Please design the thumb lever that drops the tips of a hand pipette. It swings on a 2 mm pin, 16 mm long, lying across the handle; everything here is measured from that pin.

A post up to 6 mm wide holds the pin's middle. Its heel stops the skirt's back edge when the lever is at rest: a slope that rises from 1.85 mm below the pin, 2.4 mm behind it, to 0.13 mm above the pin, 4.7 mm behind it. The volume knob's stem, 14.3 mm in diameter, stands upright 11.5 mm in front of the pin and passes through the lever. The knob's head begins 10 mm above the pin. Round the stem lies a 16.4 mm toothed ring, its top 14.3 mm below the pin.

The lever pushes down two arms, one each side. Their tops are 12 mm below the pin, 9.5 to 15.7 mm in front of it and 9 to 10.7 mm from the stem's axis. They must go down 4 mm. The thumb gives up to 30 N, and we want a leverage of about 2. The handle's walls are 22 mm apart at the arms, but close in to 17.6 mm at the pin, where they keep it from sliding out. Expect steam at 121 °C and ethanol wipes. 10,000 a year.

The arms fix the lever's geometry. Two cams of 6 mm radius are centred 15.1 mm in front of the pin and 6 mm below it. A swing of 16.3° lowers them by 15.1 sin 16.3° − 6 (1 − cos 16.3°) = 4.0 mm. The contact moves back to 12.8 mm, still on the arms. A thumb about 30 mm out has a leverage of 2.0, rising to 2.3, so each cam carries at most about 35 N.

The stem's opening is a slot, 18.2 × 15.2 mm. The lever's top moves forward as it swings, and a round 15.2 mm hole would strike the stem at the back.

PP takes steam and ethanol, and the load is low enough for it. The lever is a hollow moulding with a skirt about 1.4 mm thick whose inside clears the toothed ring. The mould splits on the middle plane, with cores for skirt and slot, and pins in both halves form the 2.15 mm eyes.

The model, in FreeCAD:

```python
"""Ejector lever."""

from math import cos, pi, radians, sin, tan
import FreeCAD as App
import Part
from FreeCAD import Vector

DRAFT = 0.6
PIVOT = Vector(-11.5, 0, 101)
LEVER_ROWS = [  # from the pivot: x, underside, top, half width
    (-6.6, 4.6, 5.4, 1.5), (-5.6, 2.8, 5.9, 3.8), (-3, 0.8, 6.4, 6.6), (1, -1.5, 6.4, 8.8), (6, -4, 4.2, 10.2), (11, -5.5, 1.3, 10.7),
    (15, -6, 0.8, 10.7), (20, -5, 1.4, 10.7), (25, -2.4, 2, 10.3), (30, -1, 2.6, 9), (33.5, -0.6, 2.7, 6.6), (35.5, -0.5, 2, 3.8), (36.2, 0, 1, 1.5)]
SKIRT_EDGE = [(-8, 3), (-1.5, -2.6), (3, -2.6), (12.7, -9.8), (17.5, -9.9), (34, -14.2)]
CAM_AT, CAM_R, CAM_W, CAM_Y, LEVER_ROOF = (15.1, -6), 6, 5, 10.5, 3.3
LEVER_EYE = 2.15
KNOB_STEM = 14.3


def across(*points, width=60):
    """Extrudes an outline to both sides of its plane."""
    corners = [Vector(x, -width / 2, z) for x, z in points]
    return Part.Face(Part.makePolygon(corners + corners[:1])).extrude(Vector(0, width, 0))


def oval(centre, along, back, front, half, fullness=(2, 2.5)):
    """An egg-shaped section about a centre; fullness 2 is an ellipse."""
    points = []
    for k in range(24):
        c, s = cos(k * pi / 12), sin(k * pi / 12)
        reach, n = (front, fullness[1]) if c < 0 else (back, fullness[0])
        r = (abs(c) ** n + abs(s) ** n) ** (-1 / n)
        points.append(centre + along * (-reach * r * c) + Vector(0, -half * r * s, 0))
    curve = Part.BSplineCurve()
    curve.interpolate(Points=points, PeriodicFlag=True, Parameters=[float(k) for k in range(25)])
    return Part.Wire([curve.toShape()])


def flowing(rows, fullness):
    """A smooth body through sections that each span two points of the side outline."""
    sections = []
    for x, low, high, half in rows:
        reach = (high - low) / 2
        sections.append(oval(Vector(x, 0, (low + high) / 2), Vector(0, 0, 1), reach, reach, half, (fullness, fullness)))
    return Part.makeLoft(sections, True, False, False, 8)


def lever_room():
    room = Part.makeLoft([oval(Vector(-PIVOT.x, 0, z), Vector(1, 0, 0), 14.9 + draft, 18.9 + draft, 8.45 + draft)
                          for z, draft in ((-17, 0.1), (5, -0.15))], True)
    return room.cut(across((-8, LEVER_ROOF), (1, LEVER_ROOF), (11, -1.8), (20, -1.2), (34, 0.3), (34, 9), (-8, 9)))


def slot(centre, reach, radius):
    """A slot's outline; reach is from its centre to the centres of its ends."""
    right, left = centre + Vector(reach, 0, 0), centre - Vector(reach, 0, 0)
    side = Vector(0, radius, 0)
    up = Vector(0, 0, 1)
    return Part.Wire([
        Part.makeCircle(radius, right, up, -90, 90),
        Part.makeLine(right + side, left + side),
        Part.makeCircle(radius, left, up, 90, 270),
        Part.makeLine(left - side, right - side)])


def knob_way():
    length, width, height = KNOB_STEM + 3.9, KNOB_STEM + 0.9, 30
    base = Vector(-PIVOT.x + 0.2, 0, -4)
    reach = (length - width) / 2
    return Part.makeLoft([
        slot(base, reach, width / 2),
        slot(base + Vector(0, 0, height), reach, width / 2 + height * tan(radians(DRAFT)))], True, True)


body = Part.makeLoft([oval(Vector(-PIVOT.x, 0, z), Vector(1, 0, 0), 16.3, 20.3, 9.9) for z in (-16, 5)], True)

# the skirt
body = body.common(across(*SKIRT_EDGE, (34, 1), (25, -0.2), (20, -1.8), (11, -2.2), (1, 2.4), (-8, 4), width=30))

# cams that bear on the frame's arms
cam_x, cam_z = CAM_AT
cams = Part.makeCylinder(CAM_R, 2 * CAM_Y, Vector(cam_x, -CAM_Y, cam_z), Vector(0, 1, 0))
cams = cams.common(Part.makeBox(CAM_W, 2 * CAM_Y + 2, CAM_W,
                                Vector(cam_x - CAM_W / 2, -CAM_Y - 1, cam_z - CAM_R - CAM_W / 2)))
body = body.fuse(cams).removeSplitter()

body = body.fuse(flowing(LEVER_ROWS, 3.2)).removeSplitter()
body = body.cut(lever_room())
body = body.cut(knob_way())
body = body.cut(Part.makeCylinder(LEVER_EYE / 2, 30, Vector(0, -15, 0), Vector(0, 1, 0)))

result = body.removeSplitter()
Part.show(result)
```
